Design the part that locates the two batteries of a restaurant robot on its base plate.

- Batteries: two, each 77 x 181 x 167 mm high and 6.2 kg, standing side by side with their long sides across the robot. Together they cover 154 x 181 mm.
- Datum: centre of that area, on the flat top of the base plate.
- Base plate: M5 threads at 114.5 mm to each side and 22 mm ahead and behind. Flush countersunk bolt heads lie under the batteries.
- Hold-downs: one at each end of the batteries, with a foot 60 mm wide that shares those M5 screws and must stand level with the batteries' underside.
- Fitting: the batteries come in from the rear by hand, with 33 mm of air above them when seated.
- Load: 12.4 kg, braked at about 1.1 m/s².
- Indoors, near lead batteries. 200 a year.

Braking pushes the batteries forward with only 12.4 x 1.1 = 14 N, so thin sheet will do. The tray is 2 mm S235, laser-cut, bent up at front and rear, and zinc-plated.

The upstands are 159 mm apart inside, 5 mm more than the pair. The bends' inside radii of 2 mm take 4 mm of that at the floor, so the batteries stand flat with 1 mm of play. The upstands stand 16 mm above the tray's floor. A battery therefore clears the rear one with an 18 mm lift, well within the 33 mm available.

The ends stay open, since the hold-downs close them. There the sheet narrows to a 60 mm tongue reaching 126 mm from the centre. Each tongue lies under a hold-down's foot and puts it level with the batteries. Two 5.5 mm holes in each pass the shared M5 screws, so the tray needs no fixings of its own. Its flat floor also keeps the batteries off the bolt heads.

CAD program (CadQuery, mm):

```python
"""Battery tray."""

import cadquery as cq

SHEET = 2
BATTERY = (77, 181, 167)
CLAMP_GAP = 4
CLAMP_SLOT_AT = 20
CLAMP_SCREWS = (44, BATTERY[1] + 2 * (CLAMP_GAP + CLAMP_SLOT_AT))
BATTERY_TRAY = (163, 252, 18)
CLAMP_WIDTH = 60

length, width, height = BATTERY_TRAY

inside = (
    cq.Workplane("XY", origin=(0, 0, SHEET))
    .box(length - 2 * SHEET, width, height - SHEET, centered=(True, True, False))
    .edges("|Y and <Z")
    .fillet(SHEET)
)

# leaves a tongue under each clamp
notches = (
    cq.Workplane("XY")
    .rarray(CLAMP_WIDTH + 80, BATTERY[1] + 80, 2, 2)
    .rect(80, 80)
    .extrude(20)
    .edges("|Z")
    .fillet(4)
)

tray = (
    cq.Workplane("XY")
    .box(length, width, height, centered=(True, True, False))
    .edges("|Y and <Z")
    .fillet(2 * SHEET)
    .cut(inside)
    .cut(notches)
    .faces("<Z")
    .workplane(origin=(0, 0, 0))
    .rarray(*CLAMP_SCREWS, 2, 2)
    .hole(5.5)
)

result = tray
```
